A servo closes a robot hand through a small gear on its shaft. This part is that gear.

- Mating gear: 45 teeth, module 0.8, 20° pressure angle, 7 mm wide, case-hardened; its axis is 24.8 mm away.
- Servo shaft: hexagon, 5.97 mm across flats with 0.5 mm corner radii, 6.75 mm long, rising from an 8 mm shoulder that is level with the mating gear's face. An M3 thread in its end takes a screw and a 9 mm washer.
- The gear must be clamped without play along the shaft.
- Torque: 2 N m in normal work, 6 N m at stall, both ways.
- Slow and seldom used, in dusty surroundings; grease is allowed.
- Two a year.

Centre distance and module leave 2 × 24.8 / 0.8 − 45 = 17 teeth, on a pitch circle of 13.6 mm. The material must then carry the load. At stall the tooth force is 6 / 0.0068 = 880 N, and the flanks see about 190 × 2.49 × √(880 / (7 × 13.6) × 1.38) = 1,690 MPa. Only a hardened case stands that, so I hob the gear in 16MnCr5 and case-harden it.

A set screw would have little wall to sit in and would slip under reversing torque. A broached hexagon drives directly and leaves more than 2 mm of steel under the teeth. It is 6.05 mm across flats, so it still fits if it shrinks a little in the quench.

The gear is 7 mm long, 0.25 mm more than the shaft's hexagon, so the washer clamps the gear and not the shaft. It has no hub. Blackening and grease keep rust off.

The model, in build123d:

```python
"""Grip pinion."""

from math import acos, cos, degrees, pi, radians, sin, tan
from build123d import *

GRIP_TEETH = (45, 17)
GRIP_MODULE = 0.8
GRIP_GEAR_T = 7
GRIP_SOCKET, GRIP_HEX_CORNER = 6.05, 0.5  # the pinion's hexagon has room to move in the quench
UP = (0, 0, 1)


def polar(r, angle, centre=(0, 0)):
    return (centre[0] + r * cos(radians(angle)), centre[1] + r * sin(radians(angle)))


def circle_of(pcd, count, start=0):
    return [polar(pcd / 2, start + 360 / count * k) for k in range(count)]


def rounded(corners, r):
    """A polygon with round corners, as a face."""
    with BuildSketch(mode=Mode.PRIVATE) as shape:
        Polygon(*corners, align=None)
        fillet(shape.vertices(), r)
    return shape.sketch


def gear_outline(module, teeth, backlash=0.1):
    """Involute teeth at 20 degrees, the first on +x."""
    pitch_r, pressure = module * teeth / 2, radians(20)
    base_r, tip_r, root_r = pitch_r * cos(pressure), pitch_r + module, pitch_r - 1.25 * module
    involute = lambda r: tan(acos(min(base_r / r, 1))) - acos(min(base_r / r, 1))
    half = lambda r: degrees((pi * module / 2 - backlash) / (2 * pitch_r) + involute(pitch_r) - involute(r))
    foot_r, edges = max(base_r, root_r), []
    for k in range(teeth):
        mid = 360 / teeth * k
        for side in (-1, 1):
            edges.append(Edge.make_three_point_arc(*[polar(r, mid + side * half(r)) for r in (foot_r, (foot_r + tip_r) / 2, tip_r)]))
            if foot_r > root_r:
                edges.append(Edge.make_line(*[polar(r, mid + side * half(r)) for r in (root_r, foot_r)]))
        edges.append(Edge.make_line(polar(tip_r, mid - half(tip_r)), polar(tip_r, mid + half(tip_r))))
        edges.append(Edge.make_line(polar(root_r, mid + half(root_r)), polar(root_r, mid + 360 / teeth - half(root_r))))
    return Face(Wire(edges))


def grip_hexagon(flats):
    return rounded(circle_of(flats / cos(radians(30)), 6), GRIP_HEX_CORNER)


with BuildPart() as pinion:
    extrude(gear_outline(GRIP_MODULE, GRIP_TEETH[1]), GRIP_GEAR_T, UP)
    extrude(grip_hexagon(GRIP_SOCKET), GRIP_GEAR_T, mode=Mode.SUBTRACT)

result = pinion.part
```
